A sheet-steel chip tray, 2.5 mm thick, carries two pedestals with the saw's bed on them. We need a beam under the tray where the pedestals' rear walls stand.

Positions: x from the stand's left face, y from its front, z from the floor. The tray's underside is at z = 444.5. The rear walls are 4 mm thick, at y = 376 to 380. Bed, bow and a 200 kg bar weigh about 420 kg together; spread evenly, about 1 kN of that comes down each rear wall, centred at x = 138 and x = 916. The beam ends at the stand's end panels, whose inner faces are at x = 2.5 and 1147.5.

Below, the coolant pump's terminal box rises to z = 390 when the pump is lifted out, so stay above that. The pump then moves back and the box rises on to z = 417, behind y = 401, so stay in front of that. The place is damp with coolant mist. Quantity: 400 a year.

The beam spans 1145 mm between the end panels, to which it is welded. With 1 kN at each pedestal the right end carries 0.92 kN, and the largest moment is 0.92 kN x 231 mm = 212 N m.

A channel folded from 2.5 mm S235 is enough. It is 60 mm wide and 35 mm high, with a section modulus of about 1550 mm³, so the stress is about 140 N/mm² against a yield of 235, which leaves room for an uneven load. This counts the channel alone, without help from the tray. The laser and the press brake make it from one strip with two bends.

It opens upward, so its two edges bear on the tray. The pedestals' rear walls come down between them, and the tray has to bridge only the 55 mm inside the channel. The height of 35 mm leaves about 19 mm above the pump's terminal box while that is under the beam. The beam's middle is at y = 368, so its rear edge, at y = 398, stays 3 mm in front of the box as it rises further.

The tray and the end panels close the channel. Without a drain, coolant mist that condenses inside would stand there and rust it where paint no longer reaches. Three 10 mm holes along the middle of its floor, at x = 80, 575 and 1100, let it out; the laser cuts them with the outline. The hole at x = 575 takes about 3% off the section modulus. The moment there is 184 N m, so the stress is about 123 N/mm², still below the 140 at the right pedestal.

The channel's inside is primed once it is welded to the end panels, before the tray goes on. It gets a weld-through zinc primer, because the tray and the pedestals are welded afterwards. We ask the tray's designer for the same primer on the tray's underside, from y = 338 to 398, which is the roof of the channel.

The model, in FreeCAD:

```python
"""Tray beam. x counts from the stand's left face; y = 0 is the beam's middle, 368 from the stand's front, and z = 0 is the tray's underside, 444.5 above the floor."""

import FreeCAD as App
import Part
from FreeCAD import Vector

STAND_L = 1150
SHEET = 2.5
TRAY_BEAM = (60, 35)
DRAIN_X = (80, 575, 1100)  # the tray closes the channel, so its floor lets condensed coolant out
DRAIN_D = 10


def block(width, height, radius):
    """A bar along x, hanging from z = 0, with its two lower long edges rounded."""
    length = STAND_L - 2 * SHEET
    box = Part.makeBox(length, width, height, Vector(SHEET, -width / 2, -height))
    edges = [e for e in box.Edges if e.Length > length - 1 and e.CenterOfMass.z < -height / 2]
    return box.makeFillet(radius, edges)


outside = block(TRAY_BEAM[0], TRAY_BEAM[1], 2 * SHEET)
inside = block(TRAY_BEAM[0] - 2 * SHEET, TRAY_BEAM[1] - SHEET, SHEET)
beam = outside.cut(inside)
for x in DRAIN_X:
    beam = beam.cut(Part.makeCylinder(DRAIN_D / 2, 2 * SHEET, Vector(x, 0, -TRAY_BEAM[1] - SHEET / 2)))

result = beam
Part.show(result)
```
